Four upright worm screws, turned in step by one belt, hold a stack of paper cups and release one per turn. This part carries screws, motor and idlers, and lets the stack through. 100 a year.

Datum: stack axis; y to the rear.

- Cups with a 90 rim pass.
- Worm bushes, outside 10, barrel 6.5 long, pressed in at (±40, ±40); their spacing sets the grip on the rims.
- Belt idlers on M5 screws at (±19, 59).
- Gear motor below: shaft nominally at y 98.2, boss 12, three M3 on a 31 circle whose centre is 7 behind the shaft, at 30°, 90° and 150°. It slides ±1.5 in y to tighten the belt.
- Stands on four M3 posts at (±65, −45) and (±65, 115); carries two M3 posts at (±67, −25).
- Room: x ±102, y −63 to 213.
- Motor torque 0.7 N m on a pulley of 9.5 radius.

The belt pulls with about 0.7 / 0.0095 = 74 N, and it must not draw the worms' axes together. One flat plate holds them all, so the spacing depends on a single part.

I take 6061-T6, 6 mm thick. That nearly matches the bush's 6.5 mm barrel and gives the M5 and M3 screws real thread. The outline is 150 × 190 with 8 mm corners, just enough to reach round the posts and the motor.

The opening for the cups is 94, 2 mm clear of the rim all round. Between it and a bush seat there remain 56.6 − 5 − 47 = 4.6 mm of metal, so I don't open it further.

The outline and holes are laser-cut. A laser edge isn't round enough for a pressed bush, so those four seats are reamed. The motor's boss and its three screws get slots with 3 mm of travel, milled so that the motor slides evenly when the belt is tightened.

The model, in CadQuery:

```python
"""Separator plate. Carries the four scrolls and their motor."""

import math
import cadquery as cq

HEAD_POSTS = ((-67, -25), (67, -25))  # threads for the two M3 posts on which the front of the dispenser's hood rests
CUP_BORE = 94
SCROLL_AT = 40
DECK = (150, 190)
DECK_Y = 35
DECK_T = 6
DECK_POSTS = (130, 160)
PULLEY_TEETH = 30
PULLEY_OD = 18.6
BELT_PITCH = 2
BELT_L = 480
BELT_T = 0.7
IDLER_D = 18
IDLER_OFF = (PULLEY_OD + IDLER_D) / 2 + BELT_T
IDLERS = [(way * IDLER_OFF, SCROLL_AT + IDLER_OFF) for way in (-1, 1)]
BELT_ARCS = 1.5 * PULLEY_TEETH * BELT_PITCH + math.pi * (IDLER_OFF - PULLEY_TEETH * BELT_PITCH / (2 * math.pi))
CUP_MOTOR_Y = SCROLL_AT + IDLER_OFF + (BELT_L - BELT_ARCS - 8 * SCROLL_AT + 2 * IDLER_OFF) / 2
CUP_MOTOR_OFF = 7
CUP_MOTOR_PCD = 31
BELT_SET = 3
CLEAR = {2: 2.4, 2.5: 2.9, 3: 3.4, 4: 4.5, 6: 6.6, 8: 9}


def sin(angle):
    return math.sin(math.radians(angle))


def cos(angle):
    return math.cos(math.radians(angle))


def polar(r, angle):
    return (r * cos(angle), r * sin(angle))


def around(r, count, start=0):
    return [polar(r, start + 360 * k / count) for k in range(count)]


SCROLLS = around(SCROLL_AT * math.sqrt(2), 4, 45)
CUP_MOTOR_SCREWS = [(x, CUP_MOTOR_Y + CUP_MOTOR_OFF + y) for x, y in around(CUP_MOTOR_PCD / 2, 6, 30)[:3]]  # those clear of the pulley

plate = (
    cq.Workplane("XY", origin=(0, DECK_Y, 0))
    .box(*DECK, DECK_T, centered=(True, True, False))
    .edges("|Z")
    .fillet(8)
    .rarray(*DECK_POSTS, 2, 2)
    .circle(CLEAR[3] / 2)
    .cutBlind(DECK_T)
    .center(0, -DECK_Y)
    .circle(CUP_BORE / 2)
    .cutBlind(DECK_T)
    .pushPoints(SCROLLS)
    .circle(5)
    .cutBlind(DECK_T)
    .pushPoints(IDLERS)
    .circle(2.5)
    .cutBlind(DECK_T)
    .pushPoints(HEAD_POSTS)
    .circle(1.5)
    .cutBlind(DECK_T)
    .pushPoints([(0, CUP_MOTOR_Y)])
    .slot2D(BELT_SET + 12.4, 12.4, 90)
    .cutBlind(DECK_T)
    .pushPoints(CUP_MOTOR_SCREWS)
    .slot2D(BELT_SET + CLEAR[3], CLEAR[3], 90)
    .cutBlind(DECK_T)
)

result = plate
```
